Design the magnet body of a spring-applied motor brake, which also carries the encoder; 5,000 are needed yearly. Measured rearward from its pole face, the motor's rear shield has a 98 mm bore and a face at 3 mm, with M5 screws at (±51.5, ±15.5) and a 1.5 mm gasket to be squeezed to 1.2 mm. The body holds a coil 73 mm outside, 53.4 mm inside and 21 mm long, whose leads leave rearward at (−13, 28), and nine springs, 7.5 mm across, on an 85 mm circle, each giving 123 N at 19.3 mm length with the armature 0.3 mm away. Three M4 screws on that circle, at 30°, 150° and 270°, close the brake. A 24 mm hub turns in the middle, and cables pass at (±20, 52). At 34 mm sit an encoder plate on M3 screws at (±32, 0) and a cover on M4 screws at (±34.5, ±33). The joint must meet IP65.

Because the body is both magnet and outer wall, I choose ferritic ductile iron, which carries flux and casts well. It is sand-cast, machined, and ground on the pole face, from which the air gap is measured.

The coil's groove runs from 53 to 75 mm diameter and is 23 mm deep. The 11 mm floor behind it offers π × 53 × 11 = 1,830 mm² to the flux, more than the inner pole's 1,590 mm², so the floor does not throttle it. Spring pockets 8 mm wide and 19 mm deep lie outside the groove. Only 1 mm of iron separates them from it, so their position must be held closely.

A 97.95 mm pilot centres the body. Round it, a machined land 1.2 mm high bears on the shield under all four screws. This sets the gasket's squeeze and keeps the clamping force off the rubber. The screw holes lie inside the gasket, so each head needs a copper sealing ring, 5 × 9 mm, on its machined seat, or water would pass along the screw. A 28 mm bore clears the turning hub by 2 mm all round.

CAD program (CadQuery, mm):

```python
"""Magnet body.

z runs rearward and y is up; z = 0 is the face that the gasket bears on, 4.2 mm behind the pole face.
Stations such as POLE_AT and BRAKE_END count from the face of the motor's mounting flange.
"""

from math import cos, radians, sin, tan
import cadquery as cq

REAR_END = 300
BRAKE_END = 331
GASKET_GAP = 1.2
BRAKE_AT = REAR_END + GASKET_GAP
LEAD_IN = 0.5
EDGE_BREAK = 0.3  # on the cut edges that a hand meets
RECESS_R = 8
PAD_HALF, PAD_BEVEL = 27, 1.7
POLE_AT = 297
PILOT_D = 98
PILOT_PLAY = 0.05
SPACER_ANGLES = (30, 150, 270)
SPACER_R = 42.5
SHEET_SCREW_D = 4
SHEET_THREAD = 9.5
GROOVE_ID, GROOVE_OD, GROOVE_DEPTH, BODY_BORE = 53, 75, 23, 28
SPRING_ANGLES = [angle for angle in range(0, 360, 30) if angle not in SPACER_ANGLES]
SPRING_R = SPACER_R
SPRING_POCKET_D, SPRING_POCKET_DEPTH = 8, 19
LAND_SIDE, LAND_LOBE, LAND_TOP, LAND_BOTTOM = 54.8, 35.4, 60.2, 52.8  # the magnet body bears on this, inside its gasket
BODY_HALF, BODY_LOBE, BODY_HUMP, BODY_TOP, BODY_LUG_END, BODY_DRAFT = 58, 38.3, 39.5, 64.3, 321, 1.2
BODY_SCREW_AT, BODY_SCREW_SEAT, BODY_BOSS_D = (51.5, 15.5), 322.5, 11
BODY_SCREW_D = 5
SPOT_FACE_D = 12
DUCT_HOLE_AT, DUCT_HOLE_D, LEAD_HOLE_AT, LEAD_HOLE_D = (20, 52), 13, (-13, 28), 7
STAY_R = 32
STAY_SCREW_D = 3
STAY_SCREW_L = 6
COVER_SIDE = 45.5
COVER_LOBE = 27
COVER_BOTTOM = 40
COVER_SCREW_AT = (34.5, 33)
COVER_SCREW_D = 4
COVER_THREAD = 12
PITCH = {3: 0.5, 4: 0.7, 5: 0.8, 6: 1, 8: 1.25}
CLEARANCE = {3: 3.4, 4: 4.5, 5: 5.5}


def polar(r, angle):
    return r * cos(radians(angle)), r * sin(radians(angle))


def slope(length, draft):
    return length * tan(radians(draft))


def four(x, y):
    return [(x, y), (-x, y), (-x, -y), (x, -y)]


def below(corners):
    """The mirror image of an upper right quarter, under the x axis."""
    return [(x, -y, r) for x, y, r in reversed(corners)]


def both_sides(corners):
    """The whole outline from its right half, which runs upward."""
    return corners + [(-x, y, r) for x, y, r in reversed(corners)]


def shape(corners):
    """The face inside an outline, with its corners rounded."""
    points = [(x, y) for x, y, r in corners]
    face = cq.Sketch().polygon(points + points[:1])
    for x, y, r in corners:
        face = face.reset().vertices(cq.selectors.NearestToPointSelector((x, y, 0))).fillet(r)
    return face.reset()


def drafted(corners, length, angle):
    """A prism that has this outline at z = 0 and narrows toward z = length."""
    return cq.Workplane().placeSketch(shape(corners)).extrude(length, taper=angle)


def box_corners(w, h, r):
    return [(x, y, r) for x, y in four(w / 2, h / 2)]


def tap_drill(d):
    return round(d - PITCH[d] + 0.01, 1)


def drill_depth(d, thread):
    return thread + 3 * PITCH[d]


def tapped_hole(d, thread, cone=140):
    """A blind tapped hole with a chamfered mouth, from z = 0 toward +z."""
    core, mouth, depth = tap_drill(d) / 2, d / 2 + 0.2, drill_depth(d, thread)
    return (
        cq.Workplane("XZ")
        .polyline([(0, 0), (mouth, 0), (d / 2, 0.2), (d / 2, thread), (core, thread),
                   (core, depth), (0, depth + core / tan(radians(cone / 2)))])
        .close()
        .revolve(360, (0, 0, 0), (0, 1, 0))
    )


def tapped_holes(plane, places, d, thread):
    """Tapped holes that run along the normal of a plane."""
    hole = tapped_hole(d, thread).val()
    return cq.Workplane(plane).pushPoints(places).eachpoint(lambda loc: hole.moved(loc), True)


BODY_L, LUG_L, PILOT_L = BRAKE_END - BRAKE_AT, BODY_LUG_END - BRAKE_AT, BRAKE_AT - POLE_AT


def body_outline():
    side = [(BODY_HALF, BODY_LOBE, 5), (BODY_HUMP, BODY_LOBE, RECESS_R)]
    return both_sides(below(side + [(BODY_HUMP, BODY_HALF, 5)]) + side + [(BODY_HUMP, BODY_TOP, 4)])


def back_outline():
    """The magnet body just behind its lugs."""
    hump, top = BODY_HUMP - slope(LUG_L, BODY_DRAFT), BODY_TOP - slope(LUG_L, BODY_DRAFT)
    return both_sides([(hump, -COVER_BOTTOM - 1, 4), (hump, -COVER_LOBE - 1, 2.5), (COVER_SIDE + 0.5, -COVER_LOBE - 1, 4), (COVER_SIDE + 0.5, COVER_LOBE + 1, 4),
                       (hump, COVER_LOBE + 1, 2.5), (hump, top, 4 - slope(LUG_L, BODY_DRAFT))])


def magnet_body_casting():
    casting = drafted(body_outline(), LUG_L, BODY_DRAFT)
    casting = casting.union(drafted(back_outline(), BODY_L - LUG_L, BODY_DRAFT).translate((0, 0, LUG_L)))
    bosses = box_corners(2 * BODY_SCREW_AT[0] + BODY_BOSS_D, BODY_BOSS_D, BODY_BOSS_D / 2 - 0.2)
    boss = drafted(bosses, BODY_SCREW_SEAT - BRAKE_AT + 1.5 - LUG_L, 3)
    for y in (-BODY_SCREW_AT[1], BODY_SCREW_AT[1]):
        casting = casting.union(boss.translate((0, y, LUG_L)))
    return casting


def land_outline():
    side = [(LAND_SIDE, PAD_HALF - 1, 3), (LAND_SIDE - PAD_BEVEL, LAND_LOBE, 2), (LAND_LOBE, LAND_LOBE, RECESS_R + 2)]
    return both_sides(below([*side, (LAND_LOBE, LAND_BOTTOM, 2)]) + side + [(LAND_LOBE, LAND_TOP, 2)])


def spring_places():
    return [polar(SPRING_R, angle) for angle in SPRING_ANGLES]


def spacer_places():
    return [polar(SPACER_R, angle) for angle in SPACER_ANGLES]


def duct_holes():
    return [(side * DUCT_HOLE_AT[0], DUCT_HOLE_AT[1]) for side in (-1, 1)]


pole_plane = cq.Plane((0, 0, -PILOT_L), (1, 0, 0), (0, 0, 1))
seat_plane = cq.Plane((0, 0, BODY_SCREW_SEAT - BRAKE_AT), (1, 0, 0), (0, 0, 1))
rear_plane = cq.Plane((0, 0, BODY_L), (1, 0, 0), (0, 0, 1))
from_rear = cq.Plane((0, 0, BODY_L), (1, 0, 0), (0, 0, -1))  # on the rear face, looking forward

body = magnet_body_casting().faces("<Z or >Z").edges().chamfer(EDGE_BREAK)

# The land and the turned front of the magnet body
land = cq.Workplane().placeSketch(shape(land_outline())).extrude(-GASKET_GAP)
pilot = (
    cq.Workplane(pole_plane)
    .circle((PILOT_D - PILOT_PLAY) / 2)
    .extrude(PILOT_L - GASKET_GAP)
    .faces("<Z")
    .edges()
    .chamfer(0.3)
)
body = body.union(land).union(pilot)

body = body.cut(tapped_holes(pole_plane, spacer_places(), SHEET_SCREW_D, SHEET_THREAD))
body = body.cut(cq.Workplane(seat_plane).pushPoints(four(*BODY_SCREW_AT)).circle(SPOT_FACE_D / 2).extrude(BODY_L))
body = body.cut(cq.Workplane(pole_plane).circle(GROOVE_OD / 2).circle(GROOVE_ID / 2).extrude(GROOVE_DEPTH))
body = body.cut(cq.Workplane(pole_plane).pushPoints(spring_places()).circle(SPRING_POCKET_D / 2).extrude(SPRING_POCKET_DEPTH))
body = body.cut(cq.Workplane(pole_plane).circle(BODY_BORE / 2).extrude(BODY_L + PILOT_L))
body = body.cut(
    cq.Workplane(pole_plane).pushPoints(four(*BODY_SCREW_AT)).circle(CLEARANCE[BODY_SCREW_D] / 2).extrude(BODY_L + PILOT_L)
)
for places, d, depth in ((duct_holes(), DUCT_HOLE_D, BODY_L + PILOT_L), ([LEAD_HOLE_AT], LEAD_HOLE_D, BODY_L + PILOT_L - GROOVE_DEPTH)):
    body = body.copyWorkplane(cq.Workplane(rear_plane)).pushPoints(places).cskHole(d, d + 2 * LEAD_IN, 90, depth)
body = body.cut(tapped_holes(from_rear, four(*COVER_SCREW_AT), COVER_SCREW_D, COVER_THREAD))
body = body.cut(tapped_holes(from_rear, [(STAY_R, 0), (-STAY_R, 0)], STAY_SCREW_D, STAY_SCREW_L + 0.5))

result = body
```
